- Keeps snow out where two cable plugs enter the round cover of a robot's small joint drive.
- Datum: the middle of the twin socket's mouth, on the circuit board's face; x outward along the plugs, z away from the board.
- Plug bodies: 11 × 6.2 with one corner cut off, 12 apart, centred at z = 3.5, standing out to x = 8. Behind them the cables' boots are 8 high. On one drive in seven, one of the two is a blanking plug, which has no boot.
- Cover: its axis is at x = -21; 49 inside, 54 outside. The window is 26 wide, from z = -0.35 to 7.35, with corners of 1.6.
- The board is 47 across, on the cover's axis, and its edge stands 0.35 up behind the window's lower edge.
- It must come out and go back when a plug is changed, also in frost.
- 700 a year.

One block fills the window round both plugs. Two separate rings would leave the 1 mm gap between the plugs open. Silicone stays soft in frost, and 700 a year justify a simple mould.

The openings match the plugs, cut corner included, so the sealing comes from outside: the block is 0.25 mm larger than the window all round. Above and below the plugs this squeezes a 1 mm wall by a quarter, and at the ends a 1.75 mm wall by a seventh.

The cover's wall is curved. At the middle of the window it lies 3.5 to 6 mm out, but at the ends it comes back almost to the socket. The block therefore runs from x = 0.5 to 8, so that it fills the wall at the middle and most of it at the ends. A shallow round notch underneath makes room for the board's edge.

Nothing is bonded. The boots are higher than the openings and stop the block from working outward. Beside a blanking plug there is only one boot, which holds its own half of the block; the squeeze alone holds the other.

The model, in CadQuery:

```python
"""Small port seal."""

import cadquery as cq

PORT_WIDE, PORT_HIGH, PORT_BODY = 24, 7, 8
PORT_MARGIN = 0.35
PORT_X = 21
SMALL_BOARD = 47


def plug_shape(play):
    """One corner is cut off, so that it goes in one way up."""
    wide, high = PORT_WIDE / 4 - 0.8 + play, PORT_HIGH / 2 - 0.7 + play
    return [(-wide, -high), (wide, -high), (wide, high - 1), (wide - 1, high), (-wide, high)]


over = 0.25

seal = (
    cq.Workplane("YZ", origin=(0.5, 0, PORT_HIGH / 2))
    .rect(PORT_WIDE + 2 * (1 + over), PORT_HIGH + 2 * (PORT_MARGIN + over))
    .extrude(PORT_BODY - 0.5)
    .edges("|X")
    .fillet(1.6 + over)
)

board = cq.Workplane("XY", origin=(-PORT_X, 0, 0)).circle(SMALL_BOARD / 2).extrude(-1)
seal = seal.cut(board)

for y in (-PORT_WIDE / 4, PORT_WIDE / 4):
    plug = (
        cq.Workplane("YZ", origin=(0, y, PORT_HIGH / 2))
        .polyline(plug_shape(0.3))
        .close()
        .extrude(PORT_BODY)
    )
    seal = seal.cut(plug)

result = seal
```
